Under the face of a vehicle diagnostic breakout box, this circuit board joins the solder tails of the panel parts. Positions in mm from the face's centre, x right, y rear.

- Columns x=-57 to 30.5, 12.5 apart, mirrored about y=0: round tail 1.6, y=32; flat tails 1.5 x 0.6, y=18.5 and 23; lamps, x±2.25, y=6.5.
- Flat tail (30.5,-14); round tail (52.5,-6.5); lamps (62,-6.5), (69,-6.5). Lamp leads: 0.5 square, y±1.27.
- Connectors (-68.5,0), (43,0): 0.64 square pins, x±1.5, eight each along y, 3 apart; pegs (+2.44,±13.5).
- Connector (69.5,3): three 0.5 square pins along y, 2 apart.
- Screws, 2.9: (-69,±22), (47,±30), (69,-22).
- Plastic guides (-50,0), (60,0): crosses 3.9 wide, 4.13 over corners.
- Tails end 3.1 below the board's top.
- Room: x±77, y±40, less 10.6 posts at (±69.5,±36).
- Push at (±19,0): 150 N.
- 2,000 yearly, 0-60 °C.

FR-4 of 1.6 mm leaves 1.5 mm of each panel tail standing out for solder. The blank is 148 x 74 mm. Its corners are cut by 14 mm, which clears the posts by 0.7 mm; a 13 mm cut would leave no gap.

One 2.0 mm hole size serves both kinds of panel tail, since the flat ones measure 1.62 mm over their corners. That leaves about 0.2 mm a side.

Something else must therefore place the board. At the left guide a 4.3 mm round hole leaves under 0.1 mm a side. At the right one a 5.5 x 4.1 mm slot stops the board from turning but is free along x. The guides stand 110 mm apart, and a plastic housing grows about 0.3 mm more than FR-4 over that length between 20 and 60 °C. The screw holes, 3.5 mm, leave 0.3 mm a side, so at assembly the guides place the board and not the screws.

Lamp leads get 0.9 mm holes, and connector pins 1.02 and 0.75 mm. No hole falls where the push passes through.

CAD program (FreeCAD, mm):

```python
"""Board. The origin is on its underside, 14.1 mm below the face's centre; z points up to the face."""

import FreeCAD as App
import Part
from FreeCAD import Vector

CLEAR_D = 3.5
LINES = range(1, 17)
FIRST_X, PITCH, JACK_Y, ROCKER_Y, LAMP_Y, LAMP_GAP = -57, 12.5, 32, 18.5, 6.5, 4.5
K_JACK_X, K_GOOD_X, K_SHORT_X = 52.5, 62, 69
COLUMNS = [(FIRST_X + PITCH * i, side) for side in (1, -1) for i in range(8)]
JACKS = [(x, side * JACK_Y) for x, side in COLUMNS] + [(K_JACK_X, -LAMP_Y)]
ROCKERS = [App.Placement(Vector(x, side * ROCKER_Y, 0), App.Rotation(Vector(0, 0, 1), 90 - 90 * side)) for x, side in COLUMNS]
GREEN_LAMPS = [(x - LAMP_GAP / 2, side * LAMP_Y) for x, side in COLUMNS] + [(K_GOOD_X, -LAMP_Y)]
RED_LAMPS = [(x + LAMP_GAP / 2, side * LAMP_Y) for x, side in COLUMNS] + [(K_SHORT_X, -LAMP_Y)]
BOARD_L, BOARD_W, BOARD_T, BOARD_CORNER = 148, 74, 1.6, 14
BOARD_SCREWS = [(x, side * y) for x, y in ((-69, 22), (47, 30)) for side in (-1, 1)] + [(69, -22)]
PANEL_HOLE = 2
GUIDES, GUIDE_HOLE, GUIDE_SLOT = [(-50, 0), (60, 0)], 4.3, (5.5, 4.1)
ON_OFF, ON_OFF_ON = (0, 4.5), (0, 4.5, -4.5)  # flat tails along a rocker switch, from its middle, the common one first
LED_PITCH = 2.54
LEAD_HOLE = 0.9
HEADERS, METER_HEADER = [(-68.5, 0), (43, 0)], (69.5, 3)
MICRO_FIT = dict(ways=[(x, (3.5 - i) * 3) for x in (-1.5, 1.5) for i in range(8)], pegs=[(2.44, y) for y in (-13.5, 13.5)], hole=1.02)
PH = dict(ways=[(0, (1 - i) * 2) for i in range(3)], pegs=[], hole=0.75)


def terminals(n):
    """Where the terminals of line n's rocker meet the board."""
    points = [ROCKERS[n - 1].multVec(Vector(0, y, 0)) for y in (ON_OFF_ON if n == 16 else ON_OFF)]
    return [(p.x, p.y) for p in points]


def slot(x, y, length, width):
    """A slot through the board, along x, centred on x, y."""
    r = width / 2
    c = length / 2 - r
    a, b = Vector(x - c, y - r, 0), Vector(x + c, y - r, 0)
    d, e = Vector(x + c, y + r, 0), Vector(x - c, y + r, 0)
    edges = [Part.LineSegment(a, b).toShape(), Part.Arc(b, Vector(x + c + r, y, 0), d).toShape(),
             Part.LineSegment(d, e).toShape(), Part.Arc(e, Vector(x - c - r, y, 0), a).toShape()]
    return Part.Face(Part.Wire(edges)).extrude(Vector(0, 0, BOARD_T))


holes = [(CLEAR_D, BOARD_SCREWS), (GUIDE_HOLE, GUIDES[:1]), (PANEL_HOLE, JACKS + [at for n in LINES for at in terminals(n)]),
         (LEAD_HOLE, [(x, y + side * LED_PITCH / 2) for x, y in GREEN_LAMPS + RED_LAMPS for side in (-1, 1)]),
         *[(kind["hole"], [(x + u, y + v) for x, y in spots for u, v in kind["ways"] + kind["pegs"]])
           for kind, spots in ((MICRO_FIT, HEADERS), (PH, [METER_HEADER]))]]

l, w, c = BOARD_L / 2, BOARD_W / 2, BOARD_CORNER
outline = [Vector(x, y, 0) for x, y in ((l - c, -w), (l, c - w), (l, w - c), (l - c, w),
                                        (c - l, w), (-l, w - c), (-l, c - w), (c - l, -w))]
board = Part.Face(Part.makePolygon(outline + outline[:1])).extrude(Vector(0, 0, BOARD_T))
for d, spots in holes:
    board = board.cut([Part.makeCylinder(d / 2, BOARD_T, Vector(x, y, 0)) for x, y in spots])
board = board.cut([slot(x, y, *GUIDE_SLOT) for x, y in GUIDES[1:]])

result = board
Part.show(result)
```
